- Needed: the crown of a fork that hangs a robot's leg from its hip yaw drive.
- Datum: z = 0 at the hip centre, yaw axis along z (up), x sideways, y back.
- Above: the drive's output flange faces down at z = -26. It has six M5 threads on a 36 circle (first on the x axis), a pilot of 16, and two 4 mm dowels at y = ±18; pilot and dowels stand 3 proud. Round it, the hip block's underside is at z = -32, with a 66 opening.
- Sides: two cheeks with inner faces at x = ±48. Each has holes for four M5 at y = ±18, z = -42 and -56, and for two 6 x 20 dowels at y = ±9, z = -49, half in each part.
- Below: the thigh's head turns about x at z = -118, with radius 50 within x = ±35 and 45 out to ±46. The thigh swings up to 115° forward; the front edge of its two plates (35 to 46 from the middle) then rises from z = -73.3 at y = 5 to z = -68.9 at y = -32.
- Loads: 104 N m about x through one cheek, 100 N m of yaw, and the robot's 60 kg.
- 200 a year, indoors.

Between the yaw flange and the turning thigh there is little height, yet the cheeks need deep faces for their screws. An arch answers both. The block is 96 x 56 mm, 19 thick at the crown and 33 at the feet, and its 76 mm radius stays about 6 mm clear of the thigh's head. The least gap is at the feet: with the thigh swung fully up, its plates pass 2.3 mm under their front edges.

I mill it from 7075 billet, with no joint between flange and feet. A round boss of 54, 8 high, reaches up through the block's opening to the flange. The six M5 screws go in from below, through counterbores that open into the arch and leave 16 mm clamped.

The pitch torque goes through the dowels: 104 N m over 18 mm is 5.8 kN each if the screws' friction gives no help. On 6 x 10 mm of aluminium that is 96 MPa. Their holes are reamed tight here. The piece is anodised.

CAD program (FreeCAD, mm):

```python
"""Hip bridge. The arched crown of the hip fork, on the yaw output."""

import math
import FreeCAD as App
import Part
from FreeCAD import Vector

PITCH = {5: 0.8}  # ISO 261
CLEAR = {5: 5.5}  # ISO 273, medium
SINK = {5: 9.5}
LEAD_IN = 0.5
SLIP = 0.1
SNUG = 0.02
FRAME_PIN = (6, 20)
X, Z = Vector(1, 0, 0), Vector(0, 0, 1)


def sin(degrees):
    return math.sin(math.radians(degrees))


def cos(degrees):
    return math.cos(math.radians(degrees))


def grid(us, vs):
    return [(u, v) for u in us for v in vs]


def both(size):
    return (-size, size)


def polar(d, angles):
    return [(d / 2 * cos(a), d / 2 * sin(a)) for a in angles]


def spaced(count, first=0):
    return tuple(first + 360 * k / count for k in range(count))


OUTPUT_PROUD = 2
PILOT_PROUD = 3
OUTPUT_HOLES = (5, 36, spaced(6))  # thread, circle, angles
PILOT = 16  # pilot of the output
DOWEL = 4
BLOCK_WALL = 8
BLOCK_BOTTOM = -32
YAW_FACE = BLOCK_BOTTOM + BLOCK_WALL - OUTPUT_PROUD
YAW_GRIP = 16
FORK_HALF = 48
CHEEK_T = 10
BRIDGE_HALF = 28
BRIDGE_TOP = -34
ARCH_TOP = -53
ARCH_FOOT = -67
CHEEK_PINS = grid(both(9), (-49,))  # they take the pitch torque into the bridge
CHEEK_BOLTS = grid(both(18), (-42, -56))
CHEEK_BOLT = (5, 14)
CHEEK_GRIP = 4.5


def holes(body, points, way, d, start, end):
    """Cuts cylinders along way, from start to end as measured from each point."""
    for p in points:
        body = body.cut(Part.makeCylinder(d / 2, end - start, p + way * start, way))
    return body


def seat_bore(body, point, way, d, depth):
    """A bore with its lead-in, from a face at point inward along way."""
    body = holes(body, [point], way, d, 0, depth)
    return body.cut(Part.makeCone(d / 2 + LEAD_IN, d / 2, LEAD_IN, point, way))


def tap(body, points, way, d, depth):
    body = holes(body, points, way, d, 0, depth)
    return holes(body, points, way, d - PITCH[d], 0, depth + math.ceil(4 * PITCH[d]) / 2 + 0.5)


def output_face(body, thickness, sink):
    """What a link needs on a drive's output: the bolt circle, the pilot bore and two dowel holes, which on a leg are reamed."""
    d, circle, angles = OUTPUT_HOLES
    way = Z * -1
    bolts = [Vector(x, y, YAW_FACE) for x, y in polar(circle, angles)]
    dowels = [Vector(x, y, YAW_FACE) for x, y in polar(circle, both(90))]
    body = holes(body, bolts, way, CLEAR[d], 0, YAW_GRIP)
    body = holes(body, bolts, way, SINK[d], YAW_GRIP, YAW_GRIP + sink)
    body = seat_bore(body, Vector(0, 0, YAW_FACE), way, PILOT + SLIP, thickness)
    return holes(body, dowels, way, DOWEL + SNUG, 0, PILOT_PROUD + 1)


span = FORK_HALF - 4
arch = Part.Arc(Vector(-span, -BRIDGE_HALF, ARCH_FOOT),
                Vector(0, -BRIDGE_HALF, ARCH_TOP),
                Vector(span, -BRIDGE_HALF, ARCH_FOOT)).toShape()
sides = Part.makePolygon([Vector(x, -BRIDGE_HALF, z) for x, z in (
    (span, ARCH_FOOT), (FORK_HALF, ARCH_FOOT), (FORK_HALF, BRIDGE_TOP),
    (-FORK_HALF, BRIDGE_TOP), (-FORK_HALF, ARCH_FOOT), (-span, ARCH_FOOT))])
p = Part.Face(Part.Wire([arch] + sides.Edges)).extrude(Vector(0, 2 * BRIDGE_HALF, 0))
p = p.fuse(Part.makeCylinder(54 / 2, YAW_FACE - BRIDGE_TOP, Vector(0, 0, BRIDGE_TOP))).removeSplitter()
p = output_face(p, 44, 28)

d, length = CHEEK_BOLT
for s in (1, -1):
    inward = X * -s
    bolts = [Vector(s * FORK_HALF, y, z) for y, z in CHEEK_BOLTS]
    p = tap(p, bolts, inward, d, math.ceil(length - CHEEK_GRIP + 1.5 * PITCH[d] + 0.3))
    for y, z in CHEEK_PINS:
        p = seat_bore(p, Vector(s * FORK_HALF, y, z), inward, FRAME_PIN[0] - SNUG, FRAME_PIN[1] - CHEEK_T + 2)

result = p
Part.show(result)
```
